A protective cover on a column's back has one bent strip for its bottom, nose and top, and this piece closes its left side. Take the height from the cover's lower face and the depth from the column. The strip's inner skin then runs through (2, 0), (2, 35.4), (84.4, 153), (446.8, 153), (483, 101.4) and (483, 0) mm, with 2 mm bend radii. The cheek's outer face lies 188 mm left of the cover's middle. The column has three M6 threads 201 mm left of the middle, at heights of 66.5, 242.5 and 418.5 mm. The cover meets spatter, dust and knocks but carries no load. Production is 160 a year.

One piece can both close the side and hold it to the column if its rear edge is bent outward as a lip. The cheek is laser-cut from 2 mm DC01 sheet and gets that single bend, with a 2 mm inside radius. The flat part follows the strip's inner skin, so it drops inside and the seam can be welded along the edge.

The lip reaches 23 mm out from the cheek's face and has three 7 mm holes for the M6 screws, 13 mm from that face, which leaves room for their heads beside the bend. It is 481 mm long, so it fits between the strip's own flanges at top and bottom. Powder coating follows once the cover is welded.

CAD program (FreeCAD, mm):

```python
"""Left cheek."""

import math
import FreeCAD as App
import Part
from FreeCAD import Vector


def grid(dx, dy, nx=2, ny=2):
    return [((i - (nx - 1) / 2) * dx, (j - (ny - 1) / 2) * dy) for i in range(nx) for j in range(ny)]


CLEAR = {6: 7, 8: 9, 10: 11, 12: 13.5, 16: 18, 20: 22}
SHEET_T, BEND_R = 2, 2
COVER_W, COVER_H, COVER_D, COVER_LIP = 376, 485, 155, 23
COVER_SLOPE = 35
COVER_TOP_FLAT, COVER_BOTTOM_FLAT = 102, 36
LIP_SCREW = 13
CHEEK_SCREWS = [(COVER_W / 2 + LIP_SCREW, COVER_H / 2 + y) for _, y in grid(0, 176, 1, 3)]


def cover_corners(inset):
    """(y, z) of the four corners round the cover's nose, from below to above, inset from its outer skin."""
    slope = math.radians(COVER_SLOPE)
    low, high = ((COVER_D - flat) * math.tan(slope) for flat in (COVER_BOTTOM_FLAT, COVER_TOP_FLAT))
    blunt, sharp = inset * math.tan(slope / 2), inset * math.tan(math.pi / 4 - slope / 2)
    return [(inset, COVER_BOTTOM_FLAT - blunt), (low + sharp, COVER_D - inset),
            (COVER_H - high - sharp, COVER_D - inset), (COVER_H - inset, COVER_TOP_FLAT - blunt)]


def cheek_outline():
    """The cheek fills the inside of the bent strip; (y, z) from where its bend ends."""
    root = BEND_R + SHEET_T
    return [(SHEET_T, root), *cover_corners(SHEET_T), (COVER_H - SHEET_T, root)]


root, x = BEND_R + SHEET_T, COVER_W / 2

points = [Vector(x, y, z) for y, z in cheek_outline()]
cheek = Part.Face(Part.makePolygon(points + points[:1])).extrude(Vector(-SHEET_T, 0, 0))
# the four corners round the nose, across the sheet
corners = [e for e in cheek.Edges
           if abs(e.CenterOfMass.x - (x - SHEET_T / 2)) < 1e-4 and e.CenterOfMass.z > root + 1]
cheek = cheek.makeFillet(BEND_R, corners)


def at(px, pz):
    return Vector(px, SHEET_T, pz)


# bend and lip
bend_x, lip_x = x + BEND_R, x + COVER_LIP
c = math.sqrt(0.5)
profile = Part.Wire([
    Part.Arc(at(bend_x - root, root), at(bend_x - root * c, root - root * c), at(bend_x, 0)).toShape(),
    Part.LineSegment(at(bend_x, 0), at(lip_x, 0)).toShape(),
    Part.LineSegment(at(lip_x, 0), at(lip_x, SHEET_T)).toShape(),
    Part.LineSegment(at(lip_x, SHEET_T), at(bend_x, SHEET_T)).toShape(),
    Part.Arc(at(bend_x, SHEET_T), at(bend_x - BEND_R * c, root - BEND_R * c), at(x, root)).toShape(),
    Part.LineSegment(at(x, root), at(bend_x - root, root)).toShape(),
])
lip = Part.Face(profile).extrude(Vector(0, COVER_H - 2 * SHEET_T, 0))

part = cheek.fuse(lip).removeSplitter()
for sx, sy in CHEEK_SCREWS:
    part = part.cut(Part.makeCylinder(CLEAR[6] / 2, 3 * SHEET_T, Vector(sx, sy, -SHEET_T)))

result = part.mirror(Vector(0, 0, 0), Vector(1, 0, 0))
Part.show(result)
```
